Upper half of the clamp that holds four arms in a racing quadcopter frame; it is also the floor of the electronics bay.

- Datum: plate centre, x along the frame.
- M3 screws come up from below at (±25, ±12.5) mm into 5 mm posts that stand on the plate.
- Press nuts, with M3 thread, a knurled shank for a 4.2 mm hole and a 5.5 mm flange, go in from above. Four at (±10, ±10) hold the circuit boards, and two at (±22, 0) take clamp screws.
- Two upright keys enter from below at x = ±14. Their tenons are 2 mm thick, 9 mm long across the frame and 1.55 mm high.
- The nuts' shanks are 1.9 mm long and mustn't stand out below.
- Clamp screws are tightened to 0.6 N m. Each arm brings 1.1 N m of bending from thrust.
- 300 a year, from a shop that routes sheet and has no carbon or glass laminate.

What settles this plate is the pressure under the nuts. A screw at 0.6 N m pulls with about 1,000 N, and the flange bears on a ring of only 9.6 mm², so the laminate sees 104 MPa, of the 200 or so that it takes when pressed flat. A 0.3 mm countersink would leave 5.7 mm² and 177 MPa. The 4.2 mm nut holes therefore keep a square mouth.

I rout it from 2 mm phenolic laminate, just thicker than the nuts' shanks are long. Everything that needs a lead-in enters from below: the post screws' 3.1 mm holes and the key slots, each with 0.3 mm. The plate is thus cut in one set-up, underside up.

The slots are 2.2 x 10.2 mm, which gives the keys 0.1 mm on each face. The outline swells into a lobe round each post, where the arm's bending comes in. It swells again beside the board nuts, to leave about 2 mm of sheet outside each hole, and draws in between. The middle is open.

The model, in build123d:

```python
"""Upper plate. The nut holes keep a square mouth, on which the flanges bear; each nut's own taper leads it in."""

from build123d import *

LEAD_IN = 0.3
M3_CLEAR = 3.1
NUT_HOLE_D = 4.2
STACK_PITCH = 20  # 20 x 20 M3 board stack
POST_X, POST_Y = 25, 12.5
CENTRE_SCREW_X = 22
KEY_X = 14
PLATE_T = 2
POSTS = [(x, y) for x in (-POST_X, POST_X) for y in (-POST_Y, POST_Y)]
STACK = [(x * STACK_PITCH / 2, y * STACK_PITCH / 2) for x in (-1, 1) for y in (-1, 1)]
CENTRE_SCREWS = [(-CENTRE_SCREW_X, 0), (CENTRE_SCREW_X, 0)]
KEYS = [(-KEY_X, 0), (KEY_X, 0)]
CORNER_LOBE = [(29.3, 6, 15), (31.5, 14.5, 5), (26, 19.3, 5)]
UPPER_EDGE = [(28.8, 0, 30), *CORNER_LOBE, (16.5, 12, 7), (10, 14.8, 6), (4, 12.2, 12)]
OPENING = [(10.5, 0, 2.5), (6, 5.8, 4), (0, 5, 12)]
KEY_SLOT_W, KEY_SLOT_L = PLATE_T + 0.2, 10.2  # the keys are as thick as the plate
KEY_SLOT_R = 0.65  # the cutter's corner
ON_FLOOR = (Align.CENTER, Align.CENTER, Align.MIN)


def outline(corners):
    """A polygon whose corners (x, y, radius) are rounded."""
    with BuildSketch(mode=Mode.PRIVATE) as shape:
        turn = sum(a[0] * b[1] - b[0] * a[1] for a, b in zip(corners, corners[1:] + corners[:1]))
        Polygon(*[(x, y) for x, y, _ in corners][::1 if turn > 0 else -1], align=None)
        for x, y, radius in corners:
            if radius:
                fillet(shape.vertices().sort_by_distance((x, y, 0))[0], radius)
    return shape.sketch


def both_sides(half):
    """Corners at +y, and their mirror images."""
    return half + [(x, -y, r) for x, y, r in reversed(half) if y]


def four_ways(quarter):
    """Corners from the +x axis round to the +y axis, and their mirror images."""
    return both_sides(quarter + [(-x, y, r) for x, y, r in reversed(quarter) if x])


def lead_ins(points, hole_d, z, way):
    """Countersinks for holes in the face at z, which looks up (1) or down (-1)."""
    with BuildPart(mode=Mode.PRIVATE) as cones:
        with Locations(*[Plane((x, y, z), z_dir=(0, 0, -way)) for x, y in points]):
            Cone(hole_d / 2 + LEAD_IN, hole_d / 2 - LEAD_IN, 2 * LEAD_IN, align=ON_FLOOR)
    return cones.part


def centre_plate(edge, stack_hole_d, centre_hole_d, inner_z):
    """The two plates that clamp the arms differ in their side edges and nut holes. The keys enter the face at inner_z, the screws the underside."""
    with BuildPart(mode=Mode.PRIVATE) as plate:
        extrude(outline(four_ways(edge)), amount=PLATE_T)
        extrude(outline(four_ways(OPENING)), amount=PLATE_T, mode=Mode.SUBTRACT)
        with BuildSketch():
            with Locations(*KEYS):
                RectangleRounded(KEY_SLOT_W, KEY_SLOT_L, KEY_SLOT_R)
        extrude(amount=PLATE_T, mode=Mode.SUBTRACT)
        chamfer(plate.edges(Select.LAST).filter_by_position(Axis.Z, inner_z - LEAD_IN, inner_z + LEAD_IN), LEAD_IN)
        with Locations(*POSTS):
            Hole(M3_CLEAR / 2)
        with Locations(*STACK):
            Hole(stack_hole_d / 2)
        with Locations(*CENTRE_SCREWS):
            Hole(centre_hole_d / 2)
        add(lead_ins(POSTS, M3_CLEAR, 0, -1), mode=Mode.SUBTRACT)
    return plate.part


with BuildPart() as plate:
    add(centre_plate(UPPER_EDGE, NUT_HOLE_D, NUT_HOLE_D, 0))

result = plate.part
```
